Each supply terminal of a drone's 60 A motor controller needs a conductor up to a brass post, and that joint must give a little, because the boards vary in thickness and the frame flexes. The controller is 2 mm thick, with a plated slot of 5 × 1 mm, turned 15 degrees from square. Directly above the slot, the post's shoulder sits 10.2 mm over the board's upper face; its 4.2 mm spigot hangs down to 4.1 mm over that face. A screwdriver later pushes on the post, and the push must not all be carried by the flexible part. A heat sink stands 11 mm from the slot. Hover draws about 21 A through each terminal. With 2,400 a year, soldering should be quick.

A straight strap would be stiff in the very direction that has to give, so the strip makes a loop. It rises 3 mm from the board, runs 8 mm out, turns up and comes back over its own tab, which leaves about 2.5 mm before the heat sink.

Soft copper, 6 × 0.6 mm, is thin enough to flex. Over a path of about 25 mm it has 0.12 milliohm and loses 0.4 W at 60 A.

The upper arm has a 4.3 mm eye for the spigot. The lower arm's top is at 3.6 mm, so after 0.5 mm of travel the spigot stops on it and the screwdriver's push goes down into the board. The tab is 4.4 mm wide and passes the board by 0.8 mm for solder; its shoulders set the height.

At this number the strip is cut and formed on a multi-slide with 1 mm inside bends, then tinned.

The model, in CadQuery:

```python
"""Power link."""

import cadquery as cq

SIDES = (1, -1)
BAY_Z = 243  # height above the ground of the floor under the controller
BAY_H = 30
ROOF_Z = BAY_Z + BAY_H
PDB_T, PDB_GAP = 3.3, 5
PDB_Z = ROOF_Z - PDB_GAP - PDB_T
ESC_SIZE = (46, 40, 2)
ESC_LIFT = 4
ESC_Z = BAY_Z + ESC_LIFT
ESC_TOP = ESC_Z + ESC_SIZE[2]
POWER_POST_H = 5.5
POWER_SPIGOT_D = 4.2
LINK_W = 6
LINK_T = 0.6
LINK_BEND = 1
LINK_LOW, LINK_REACH, LINK_TOP = 3, 8, PDB_Z - ESC_TOP - POWER_POST_H
LINK_TAB = (4.4, 2.8)
LINK_EYE = POWER_SPIGOT_D + 0.1


def rounded(corners, width):
    """A prism, centred on XZ, on a polygon of (x, z, corner radius)."""
    body = cq.Workplane("XZ").polyline([c[:2] for c in corners]).close().extrude(width / 2, both=True)
    for x, z, radius in corners:
        if radius:
            body = body.edges(cq.selectors.NearestToPointSelector((x, 0, z))).fillet(radius)
    return body


def make_power_link():
    """The origin is where its tab enters the controller; the loop stands out along x, and the eye lies over the tab."""
    (tab_w, tab_l), half, outer = LINK_TAB, LINK_T / 2, LINK_BEND + LINK_T
    inner_x, inner_z, end = LINK_REACH - LINK_T, LINK_TOP - LINK_T, -LINK_W / 2
    side = [(half, -tab_l, 0), (half, LINK_LOW, LINK_BEND), (LINK_REACH, LINK_LOW, outer), (LINK_REACH, LINK_TOP, outer), (end, LINK_TOP, 0),
            (end, inner_z, 0), (inner_x, inner_z, LINK_BEND), (inner_x, LINK_LOW + LINK_T, LINK_BEND), (-half, LINK_LOW + LINK_T, outer), (-half, -tab_l, 0)]
    shoulders = (
        cq.Workplane("XY")
        .pushPoints([(0, i * LINK_W / 2) for i in SIDES])
        .rect(LINK_T, LINK_W - tab_w)
        .extrude(-tab_l)
    )
    eye_plane = cq.Workplane("XY", origin=(0, 0, inner_z))
    corners = (
        eye_plane.center(-LINK_W / 2, 0).rect(LINK_W, LINK_W).extrude(LINK_T)
        .cut(eye_plane.circle(LINK_W / 2).extrude(LINK_T))
    )
    eye = eye_plane.circle(LINK_EYE / 2).extrude(LINK_T)
    return rounded(side, LINK_W).cut(shoulders).cut(corners).cut(eye)


result = make_power_link()
```
